A toothed belt moves the arm of a pipetting robot. It runs in front of a 10 mm thick beam, round a motor pulley at the left and an idler at the right. Design the piece that holds the idler's axle and lets a fitter tension the belt from behind the beam.

Take the axle's middle position as the datum. The beam has a slot there, 14.2 mm high and 22.2 mm long, so the axle can move 4 mm either way. Four M4 threads form a 50 mm square, centred 4 mm to the right and 4 mm below. The axle is a shoulder screw with an 8 mm long M4 thread; its shoulder must seat level with the beam's front face. The belt's middle is 11.5 mm in front of that face.

Both belt runs together pull with up to 114 N to the left. Behind the beam, an 8.5 mm screw head sits 48.5 mm right and 16 mm below. Yearly need: 300.

The axle belongs in front of the beam, but the adjustment has to be reached from behind. A plate with a boss through the beam joins the two. I mill it in one piece from aluminium 6061-T6 and anodise it.

The boss is 14 mm in diameter and 10 mm long, so it ends level with the beam's front face and the axle's shoulder seats on it. An M4 thread runs through its middle. The belt pulls 21.5 mm in front of the plate, which bends the boss at its root by 114 x 21.5 / 268 = 9 MPa.

The plate is 70 x 62 mm and 5 mm thick. Four slots, 4.5 mm wide, give the 8 mm of travel. The fitter draws the plate outward until the belt is taut, then tightens the screws. At 1,000 N each and a friction of 0.15 they hold 600 N, five times the belt's pull.

At the end of its travel the plate still clears the neighbouring screw head by 1.2 mm.

The model, in build123d:

```python
"""Idler plate. Carries the X idler through the beam; it is drawn outward until the belt is taut, and screwed tight.

Drawn in the machine's coordinates: x to the right, y to the back, z up. The axle's middle position
lies at (188, 480, 154), level with the beam's front face.
"""

from build123d import *

FRONT = (0, -1, 0)
CUT = Mode.SUBTRACT
STANDING = (Align.CENTER, Align.CENTER, Align.MIN)
X_BEAM_Y = (480, 490)
X_PULLEYS = (-202, 188)
X_BELT_Z = 154
X_TAKE_UP = 8
IDLER_PLATE_AT, IDLER_PITCH = (192, 150), 50
IDLER_PLATE_T, IDLER_BOSS = 5, 14
CLEARANCE = {2.5: 2.9, 3: 3.4, 4: 4.5, 5: 5.5}


def facing(at, way, x=None):
    """A place whose z axis points along way."""
    return Location(Plane(at, x_dir=x, z_dir=way))


def elevation(y):
    """The sketch plane (x, z) at y; it extrudes toward the front."""
    return Plane.XZ.offset(-y)


def rod(d, z0, z1, mode=Mode.ADD):
    with Locations((0, 0, z0)):
        Cylinder(d / 2, z1 - z0, align=STANDING, mode=mode)


with BuildPart() as plate:
    with BuildSketch(elevation(X_BEAM_Y[1] + IDLER_PLATE_T)), Locations(IDLER_PLATE_AT):
        RectangleRounded(IDLER_PITCH + X_TAKE_UP + 12, IDLER_PITCH + 12, 3)
        with GridLocations(IDLER_PITCH, IDLER_PITCH, 2, 2):
            SlotCenterToCenter(X_TAKE_UP, CLEARANCE[4], mode=CUT)
    extrude(amount=IDLER_PLATE_T)
    with Locations(facing((X_PULLEYS[1], X_BEAM_Y[1], X_BELT_Z), FRONT)):
        rod(IDLER_BOSS, 0, X_BEAM_Y[1] - X_BEAM_Y[0])
        Hole(2)

result = plate.part
```
